Half of a pinned hanger: two of these, facing each other, hang a crane bridge rail from the truck that runs above it.

- Datum: the rail's top face, midway between the pair.
- Above: a 10 mm thick tongue hangs down between the two. It needs 1 mm of play on each side. Its 16 mm pin lies 90 mm above the datum and runs through both halves; it must sit tight in one of them.
- Below: an M12 thread in the rail's top slot, 42 mm from the datum along the rail. The rail is 60 mm wide.
- The runway's underside is 140 mm above the datum.
- Load: 1.3 kN upward on each half, with the carriage at the end of its travel and the arm turned to the worst side. The bridge may skew slightly about the pin.
- Indoors; 240 a year.

A pin above and a bolt beside it call for an angle. One bend in 6 mm S355 makes it, with no weld in the load path. The blank is laser-cut, and the pin hole is reamed to 16 mm so that the pin can be driven in.

The upright leg stands 6 mm from the middle, which gives the pair a 12 mm gap for the 10 mm tongue. Its top is rounded at 25 mm about the pin and ends at 115 mm, 25 mm below the runway.

The foot decides the thickness. The pull acts 33 mm from the bolt, so the bolt line sees 1.3 kN × 33 mm = 43 N m. Beside the 13.5 mm hole, 36.5 mm of width remains: 43,000 / 219 mm³ = 196 MPa, which leaves a factor of 1.8 on yield. The foot runs on to 62 mm, past the bolt, to give the prying force a place to bear.

The inside radius is 10 mm, and the bolt's head stays clear of it.

The model, in FreeCAD:

```python
"""Hanger angle."""

import math
import FreeCAD as App
import Part
from FreeCAD import Vector

RAIL_H = 120
BRIDGE_Z = 2111
RUNWAY_Z = 2371
HANGER_PITCH = 84
ANGLE_T, ANGLE_R, ANGLE_W, ANGLE_FOOT, ANGLE_GAP = 6, 10, 50, 62, 12
TRUCK_DROP = 50
PIN_D = 16
CLEAR = {4: 4.5, 5: 5.5, 6: 6.6, 8: 9, 10: 11, 12: 13.5, 16: 17.5, 20: 22}
X, Y, Z = Vector(1, 0, 0), Vector(0, 1, 0), Vector(0, 0, 1)


def outline(edges):
    """A face inside edges that follow one another."""
    return Part.Face(Part.Wire(edges))


def folded(x0, x1, top, t, radius, y):
    """The section of bent sheet, in (x, z) at y, with its outer corner at (x0, 0); radius: inside."""
    bend = radius + t
    cx = x0 + bend
    c = math.sqrt(0.5)
    p = [Vector(x, y, z) for x, z in [
        (x0, top), (x0, bend), (cx, 0), (x1, 0),
        (x1, t), (cx, t), (x0 + t, bend), (x0 + t, top),
    ]]
    outer = Vector(cx - bend * c, y, bend - bend * c)
    inner = Vector(cx - radius * c, y, bend - radius * c)
    return outline([
        Part.makeLine(p[0], p[1]),
        Part.Arc(p[1], outer, p[2]).toShape(),
        Part.makeLine(p[2], p[3]),
        Part.makeLine(p[3], p[4]),
        Part.makeLine(p[4], p[5]),
        Part.Arc(p[5], inner, p[6]).toShape(),
        Part.makeLine(p[6], p[7]),
        Part.makeLine(p[7], p[0]),
    ])


HANGER_EYE = RUNWAY_Z - TRUCK_DROP - BRIDGE_Z - RAIL_H

top = HANGER_EYE + ANGLE_W / 2
section = folded(ANGLE_GAP / 2, ANGLE_FOOT, top + ANGLE_T, ANGLE_T, ANGLE_R, -ANGLE_W)
angle = section.extrude(Y * (2 * ANGLE_W))

# Front view: straight sides and a round top about the eye
a = Vector(0, -ANGLE_W / 2, -ANGLE_T)
b = Vector(0, ANGLE_W / 2, -ANGLE_T)
c = Vector(0, ANGLE_W / 2, HANGER_EYE)
d = Vector(0, -ANGLE_W / 2, HANGER_EYE)
front = outline([
    Part.makeLine(a, b),
    Part.makeLine(b, c),
    Part.Arc(c, Vector(0, 0, top), d).toShape(),
    Part.makeLine(d, a),
])
angle = angle.common(front.extrude(X * (ANGLE_FOOT + ANGLE_T)))

pin_hole = Part.makeCylinder(PIN_D / 2, 3 * ANGLE_T, Vector(ANGLE_GAP / 2 - ANGLE_T, 0, HANGER_EYE), X)
bolt_hole = Part.makeCylinder(CLEAR[12] / 2, 3 * ANGLE_T, Vector(HANGER_PITCH / 2, 0, -ANGLE_T), Z)
angle = angle.cut(pin_hole).cut(bolt_hole)

result = angle.removeSplitter()
Part.show(result)
```
